The front of a 750 g quadcopter needs a bumper that meets the ground before its plate and screws do.

- Datum: x from the frame's centre, nose negative; y across, symmetric; z from the ground.
- The nose plate lies from z 4 to 6.5. Its front edge is at x −71 out to y 6, slants to (−75.5, 10), and runs on to y 16, where the side edge goes back.
- Two metal uprights stand on it, from y 10.5 to 15.5. They lean forward over the front edge as they rise.
- M3 screws enter them from below at x −71.5, y ±13. Their heads, 5.7 mm across and 1.65 mm high, seat on the plate and are fitted after the bumper.
- The sole must stay above z 0.
- It must hold in nose-first landings, yet come off for repair without damage.
- 3,000 a year.

Landings call for something tough and elastic, so the bumper is TPU. At 3,000 a year it is injection moulded.

It is a shoe that pushes onto the plate from the front. The floor is 3 mm thick and puts the sole at z 1. The screw heads end at z 2.35, so they lie 1.35 mm inside the sole and the TPU lands first.

Holding it takes no extra parts. Between the uprights, a lip 1.3 mm thick reaches over the plate to x −67.5. It is moulded 0.15 mm too low, so it pinches the plate and holds the shoe up. The screw heads stand in wells of 6.1 mm and keep it from sliding forward. With those two screws out, it pulls off.

Cheeks rise to z 9.2 beside the uprights. The front is open above the plate where the uprights lean out. The undercut below the lip needs one slide in the mould.

The part in CadQuery (millimetres):

```python
"""Nose bumper. A shoe that is pushed over the bottom plate's nose, with a cheek beside each camera plate. Its lip holds it up, and the screw heads in its wells keep it from sliding off."""

import math
import cadquery as cq

PLATE_T = 2.5
CAGE_T = 5
Z_BOTTOM = 4
Z_ARM = Z_BOTTOM + PLATE_T
PLAY = 0.1
TPU_GRIP = 0.15
DRAFT = 1  # on moulded walls
POST_Y = 13
NOSE_SCREW_X = -71.5


def both_sides(half):
    """A half outline on the +y side, followed by its mirror image."""
    return half + [(x, -y) for x, y in reversed(half) if y]


def both_ends(half):
    """The mirror image of an outline that runs toward +x, followed by the outline."""
    return [(-x, y) for x, y in reversed(half) if x] + half


def pair(x, y):
    return [(x, y), (x, -y)]


NOSE_SCREWS = pair(NOSE_SCREW_X, POST_Y)
BOTTOM_NOSE = [(-71, 0), (-71, 6), (-75.5, 10), (-75.5, 16), (-62, 16), (-59, 15.7)]
CAGE_Y = POST_Y - CAGE_T / 2
BUMPER = [(-72.6, 5.3), (-76.9, 9.3), (-76.9, 15.2), (-75.4, 17.2), (-71, 19.2), (-65, 19.2), (-61.8, 17), (-61.8, 9), (-66, 5)]
BUMPER_CREST = [(-72.4, 5.4), (-76.7, 9.4), (-76.7, 15.1), (-75.2, 17), (-74, 17.1), (-63, 17.1), (-62, 16.9), (-62, 9.1), (-66.2, 5.2)]
BUMPER_TOP, BUMPER_EDGE = 9.2, 1.2
BUMPER_FLOOR, BUMPER_WELL = 3, 6.1  # the nose screws seat on the plate, and their heads lie 1.35 inside the sole
LIP_BACK, LIP_T, BUMPER_CORNER = -67.5, 1.3, 1


def hand(points):
    """1 if the polygon runs counter-clockwise, else -1."""
    return 1 if sum(a[0] * b[1] - a[1] * b[0] for a, b in zip(points, points[1:] + points[:1])) > 0 else -1


def inset(points, by):
    """The polygon with every side moved inward."""
    corners = [cq.Vector(x, y, 0) for x, y in points]
    normals = [cq.Vector(0, 0, hand(points)).cross(b - a).normalized() for a, b in zip(corners, corners[1:] + corners[:1])]
    moved = [c + (m + n) * (by / (1 + m.dot(n))) for c, m, n in zip(corners, normals[-1:] + normals, normals)]
    return [(p.x, p.y) for p in moved]


def lean(height):
    return height * math.tan(math.radians(DRAFT))


def faceted(*levels):
    """A solid with straight facets through polygons, each given as (height, points)."""
    wires = [
        cq.Wire.makePolygon([cq.Vector(x, y, height) for x, y in points[::hand(points)]], close=True)
        for height, points in levels
    ]
    return cq.Workplane(obj=cq.Solid.makeLoft(wires, True))


def bumper_room():
    """For the bottom plate's nose and the feet of the camera plates; the lip between these is left standing."""
    notch, front, (x, y) = BOTTOM_NOSE[1:4]
    nose = both_sides([notch, front, (x, y - BUMPER_CORNER), (x + BUMPER_CORNER, y), (BOTTOM_NOSE[5][0], y)])
    half, ceiling = CAGE_Y + CAGE_T + PLAY, Z_ARM - TPU_GRIP
    lip = both_sides([(2 * NOSE_SCREW_X, CAGE_Y - PLAY), (LIP_BACK, CAGE_Y - PLAY)])
    feet = (
        cq.Workplane("YZ")
        .polyline(both_ends([(half, Z_ARM), (half + lean(BUMPER_TOP - Z_ARM), BUMPER_TOP)]))
        .close()
        .extrude(NOSE_SCREW_X - BUMPER_TOP)
    )
    return (
        faceted((Z_BOTTOM, inset(nose, -PLAY)), (BUMPER_TOP, inset(nose, -PLAY - lean(BUMPER_TOP - Z_BOTTOM))))
        .union(feet)
        .cut(faceted((ceiling, lip), (ceiling + LIP_T, inset(lip, lean(LIP_T)))))
    )


base, sole = both_sides(BUMPER), Z_BOTTOM - BUMPER_FLOOR
wells = (
    cq.Workplane("XY", origin=(0, 0, sole))
    .pushPoints(NOSE_SCREWS)
    .circle(BUMPER_WELL / 2 + lean(BUMPER_FLOOR))
    .extrude(BUMPER_FLOOR, taper=DRAFT)
)
result = (
    faceted((sole, inset(base, BUMPER_EDGE)), (sole + BUMPER_EDGE, inset(base, 0.2)), (Z_BOTTOM, base), (BUMPER_TOP, both_sides(BUMPER_CREST)))
    .cut(bumper_room())
    .cut(wells)
)
```
